This part closes a bench thermal cycler from below and carries all 7.8 kg of it. Positions are (x, y, z) from the middle of the housing's front edge at bench level, y to the rear.

The housing drops over it, 251 x 401 mm inside at z 62, its rear wall ending at z 58. Its screw bosses end at (±109, 60, 108) and (±45, 391, 152).

Screwed on from above: the chassis at (±88, 141 and 233, 28.5) and (72, 372, 28.5), a card guide at (±35.5, 17, 37.5), the card reader at (±36, 48, 35). The guide, 78 mm wide, fills the front above z 27; the mains socket, 25 mm wide, is plugged in through the rear at x 97 above z 40.

Rubber feet, 24 mm across and 4 high, go at (±87.5, 35 and 375). A 120 mm fan above (0, 187) draws 90 m³/h from below. The power supply, on the chassis, ends at y 378.5 and needs air let in behind it. 1,500 a year.

The base has to locate several units, let air in and reach up to the housing's bosses. One injection moulding does all that, in flame-retardant PC-ABS because the mains enters here. Walls and floor are 3 mm.

The rim measures 250 x 400 mm, about half a millimetre a side inside the housing, and at z 62 it overlaps the rear wall by 4 mm. Hollow posts hold the floor 18 mm above the bench, so that air reaches the 48 slots under the fan. They give 48 x 4 x 34 mm = 65 cm², so 90 m³/h enters at about 3.8 m/s.

Four towers, up to 131 mm high, meet the housing's bosses. Coring them from below keeps their walls thin and lets the screws' heads up to 2.5 mm seats at the top. Ribs under the chassis are level with its screw bosses and bear the sheet away from them.

The model, in CadQuery:

```python
"""Base."""

from math import copysign, radians, tan
import cadquery as cq

DEPTH = 410
RIM_Z = 27
BLOCK_Y = 187
BASE_W, BASE_D, BASE_Z, BASE_TOP, BASE_WALL = 248.5, 398.5, 18, 62, 3
FLOOR_Z = BASE_Z + BASE_WALL
FOOT_H, POST_D = 4, 26
FEET = [(x, y) for x in (-87.5, 87.5) for y in (35, DEPTH - 35)]
TOWERS = [(-109, 60, 108), (109, 60, 108), (-45, 391, 152), (45, 391, 152)]
TOWER_TOP = 2.5
GUIDE_W = 78
GUIDE_TOP = 39.5
GUIDE_SCREWS = [(-35.5, 17), (35.5, 17)]
READER_Y = 48
READER_Z = 35
READER_SCREWS = [(-36, READER_Y), (36, READER_Y)]
CHASSIS_Z = 28.5
CHASSIS_Y0 = 122
LEGS = [(x, y) for x in (-74, 74) for y in (-46, 46)]
CHASSIS_SCREWS = [(x + copysign(14, x), BLOCK_Y + y) for x, y in LEGS] + [(72, 372)]
INLET_X = 97
INLET_Z = 62


def lean(height, angle):
    return abs(height) * tan(radians(angle))


def boss(d, root, end, draft=0.5):
    """A drafted round boss or hole along z, d across at its free end."""
    return cq.Solid.makeCone(
        d / 2 + lean(end - root, draft),
        d / 2,
        abs(end - root),
        pnt=cq.Vector(0, 0, root),
        dir=cq.Vector(0, 0, copysign(1, end - root)),
    )


def rib(length, width, root, end, draft=0.5, r=0):
    """A drafted rib or pocket along z, length x width at its free end."""
    sections = []
    for z, more in ((root, lean(end - root, draft)), (end, 0)):
        section = cq.Sketch().rect(length + 2 * more, width + 2 * more)
        if r:
            section = section.vertices().fillet(r + more)
        sections.append(section.moved(cq.Location((0, 0, z))))
    return cq.Workplane("XY").placeSketch(*sections).loft(ruled=True).val()


def at(shape, *places):
    """Copies of a shape at points in the XY plane."""
    return cq.Workplane("XY").pushPoints(places).eachpoint(lambda loc: shape.moved(loc))


def base_room():
    room = at(rib(BASE_W - 2 * BASE_WALL, BASE_D - 2 * BASE_WALL, BASE_TOP, FLOOR_Z, 1, 1.5), (0, DEPTH / 2))
    room = room.union(at(boss(POST_D - 2 * BASE_WALL, FLOOR_Z, FOOT_H + BASE_WALL, 1), *FEET))
    # ribs under the chassis
    room = room.cut(at(rib(200, 1.8, FLOOR_Z, CHASSIS_Z), *[(0, y) for y in (CHASSIS_Y0 + 3, 252, 290, 340)]))
    for places, top in ((CHASSIS_SCREWS, CHASSIS_Z), (GUIDE_SCREWS, GUIDE_TOP - 2), (READER_SCREWS, READER_Z)):
        room = room.cut(at(boss(7.5, FLOOR_Z, top), *places))
        room = room.union(at(boss(2.6, top, FLOOR_Z - 0.8), *places))
    room = room.union(at(rib(GUIDE_W + 1.5, 10, BASE_TOP, RIM_Z - 0.5, 3), (0, 6)))
    return room.union(at(rib(28, 10, BASE_TOP, INLET_Z - 27, 3), (INLET_X, DEPTH - 6)))


base = (
    at(rib(BASE_W, BASE_D, BASE_TOP, BASE_Z, 1, 4.5), (0, DEPTH / 2))
    .union(at(boss(POST_D, BASE_Z, FOOT_H, 1), *FEET))
    .cut(base_room())
)
for x, y, z in TOWERS:
    bore = at(boss(10, BASE_Z, z - TOWER_TOP, 0.8), (x, y)).union(
        cq.Workplane("XY", origin=(x, y, z)).circle(2.3).extrude(-TOWER_TOP)
    )
    base = base.union(at(boss(14.5, FLOOR_Z, z, 0.8), (x, y))).cut(bore)

# air intakes for the fan and the supply
base = base.cut(
    cq.Workplane("XY", origin=(0, BLOCK_Y, BASE_Z)).rarray(7, 38, 16, 3).rect(4, 34).extrude(BASE_WALL)
).cut(
    cq.Workplane("XY", origin=(0, 390, BASE_Z)).rarray(7, 1, 9, 1).rect(4, 16).extrude(BASE_WALL)
)

result = base
```
